This floor separates a blower bay, at room pressure, from a filter room below at up to 10 kPa of suction. Datum: floor centre, x forward.

- Fills a welded module, 391 x 356 mm inside.
- Blower on four rubber mounts with M4 holes, on an 82.5 mm square about (-25.5, -30). Its intake there is 76 mm across.
- Eight M5 x 16 weld screws point down at x 0 and ±184.5, y 0 and ±167, none at the centre.
- A filter collar, 328 x 264 mm outside, is welded beneath, centred at x -6.5.
- A partition stands on top, its front face at x 109.5. In front of it go three M5 hose barbs and an M12 cable gland that open outside the collar, and two M5 barbs and an M12 probe that open inside it.
- The flange beneath is open out to y 156, and from x 109.5 to 147.5 out to y 171.
- 600 a year.

Suction presses on the whole plate: 10 kPa over 391 x 356 mm is 1.4 kN. In 3 mm S235, taken as a plain plate clamped at its edges, that gives about 50 MPa, before collar and partition stiffen it. The same 3 mm holds nearly four turns of M5 thread, so the hose barbs screw straight into the floor; 2 mm would hold two and a half.

It is laser cut as a flat blank, and the five barb holes are then tapped. The intake hole is 76 mm, equal to the blower's, with four 4.5 mm holes round it for the mounts.

The barbs stand in one row at x 117.5. Those at y 165, 152 and 139 open outside the collar, and those at 122 and 106 inside it. The gland's 12.2 mm hole is at (135.5, 160), over the flange's opening, and the probe's at (127.5, 22), in the filtered air. Weld screws locate in 5.2 mm holes.

The model, in build123d:

```python
"""Blower deck. Here x 0 lies 7.5 mm in front of the floor's centre."""

from build123d import *

WALL = 2  # shells and doors bear 10 kPa
DECK = 3
CLEAR = {3: 3.4, 4: 4.5, 5: 5.5, 6: 6.6}  # ISO 273 clearance holes
GLAND_HOLE = {d: d + 0.2 for d in (12, 16, 20)}
WIDTH, DEPTH = 360, 395
REAR = -205
MID_X = REAR + DEPTH / 2
INNER_D = DEPTH - 2 * WALL
INNER_W = WIDTH - 2 * WALL
FLANGE_W = 22
JOINT_SCREWS = [(MID_X + i * (INNER_D - FLANGE_W) / 2, j * (INNER_W - FLANGE_W) / 2) for i in (-1, 0, 1) for j in (-1, 0, 1) if i or j]
JOINT_SCREW_HOLE = 5.2
BLOWER_X, BLOWER_Y = -33, -30
GUARD_HOLES = 82.5
MOUNTS = [(i * GUARD_HOLES / 2, j * GUARD_HOLES / 2) for i in (-1, 1) for j in (-1, 1)]
INTAKE_D = 76
TAP_D = 5
SENSOR_GLAND_AT = (128, 160)
PROBE_AT = (120, 22)
RISER_AT = (110, 165)
DECK_TAPS = [(110, y) for y in (152, 139, 122, 106)]


def shifted(points, by):
    return [(u + by[0], v + by[1]) for u, v in points]


def circles(points, d, mode=Mode.ADD):
    """A pattern of circles in the open sketch."""
    with Locations(*points):
        Circle(d / 2, mode=mode)


def floor_plate(*patterns, t=DECK):
    """A plate that fills a module, with patterns of (places, diameter)."""
    with BuildPart() as plate:
        with BuildSketch():
            with Locations((MID_X, 0)):
                RectangleRounded(INNER_D, INNER_W, WALL)
            for points, d in patterns:
                circles(points, d, Mode.SUBTRACT)
        extrude(amount=t)
    return plate.part


axis = (BLOWER_X, BLOWER_Y)

result = floor_plate((JOINT_SCREWS, JOINT_SCREW_HOLE), ([axis], INTAKE_D), (shifted(MOUNTS, axis), CLEAR[4]),
                   ([RISER_AT, *DECK_TAPS], TAP_D), ([SENSOR_GLAND_AT, PROBE_AT], GLAND_HOLE[12]))
```
